Stir bars get tipped into the waste with the solvent. This loose part lies in the funnel, keeps back bars from 5 mm thick and is lifted out by hand to recover them.

It rests on six ledges, 60 degrees apart. Taking their top as zero, their inner edge is at 71 mm radius and the funnel's wall at 75.3 mm. Below, the funnel narrows to 58.7 mm radius at -18.5. Above, the closed lid's inside is at +14.8 in the middle, and its sealing ring hangs down to +4.7 near the wall.

The funnel's outlet has a 16 mm bore, and the strainer must not be what slows the flow. Pouring and debris press down with up to 10 N. It is rinsed with water or ethanol and meets methanol and acetonitrile. We need 6,000 a year.

A dished HDPE moulding does the job: it resists the solvents, and pins in the mould form the holes.

The flange has a 74.9 mm radius, so it can shift only 0.4 mm before it meets the wall. It overlaps the ledges by 3.9 mm and cannot slip off them. The dish is 18 mm deep, which keeps bars and liquid together in the middle.

There are 120 holes of 3.5 mm, in five rings at 8 mm pitch. A 5 mm bar cannot pass, and the open area is 1,150 mm² against the outlet's 201 mm².

A flat grip, 22 mm wide, stands up from the floor to +10.8. Fingers reach it without touching the waste in the dish, and it stays 4 mm below the lid. The wall is 1.8 mm thick; its stiffness under 10 N is to be tested.

The model, in CadQuery:

```python
"""Sieve."""

import cadquery as cq

SIEVE_R, DISH_R, SIEVE_FLOOR_R, SIEVE_DEPTH, SIEVE_T, SIEVE_HOLE, SIEVE_PITCH, GRIP_W, GRIP_H = 74.9, 69.7, 54, 18, 1.8, 3.5, 8, 22, 27


def turned(*profile):
    """A profile of (radius, height) revolved about Z; a third number rounds that corner."""
    points = [point[:2] for point in profile]
    section = cq.Sketch().polygon(points + points[:1])
    for r, z, corner in (point for point in profile if len(point) == 3):
        section = section.reset().vertices(cq.selectors.NearestToPointSelector((r, z, 0))).fillet(corner)
    return cq.Workplane("XZ").placeSketch(section.reset()).revolve(360, (0, 0, 0), (0, 1, 0))


floor = SIEVE_T - SIEVE_DEPTH
sieve = turned((0, -SIEVE_DEPTH), (SIEVE_FLOOR_R, -SIEVE_DEPTH, 2.8), (DISH_R, 0, 1), (SIEVE_R, 0), (SIEVE_R, SIEVE_T),
               (DISH_R - 0.8, SIEVE_T, 2.8), (SIEVE_FLOOR_R - 0.8, floor, 1), (0, floor))
sieve = sieve.union(cq.Workplane("XY", origin=(0, 0, floor)).slot2D(GRIP_W, 2.2).extrude(GRIP_H, taper=0.5))
for ring in range(2, 7):
    sieve = sieve.cut(
        cq.Workplane("XY")
        .polarArray(ring * SIEVE_PITCH, 0, 360, ring * 6)
        .circle(SIEVE_HOLE / 2)
        .extrude(-SIEVE_DEPTH)
    )

result = sieve
```
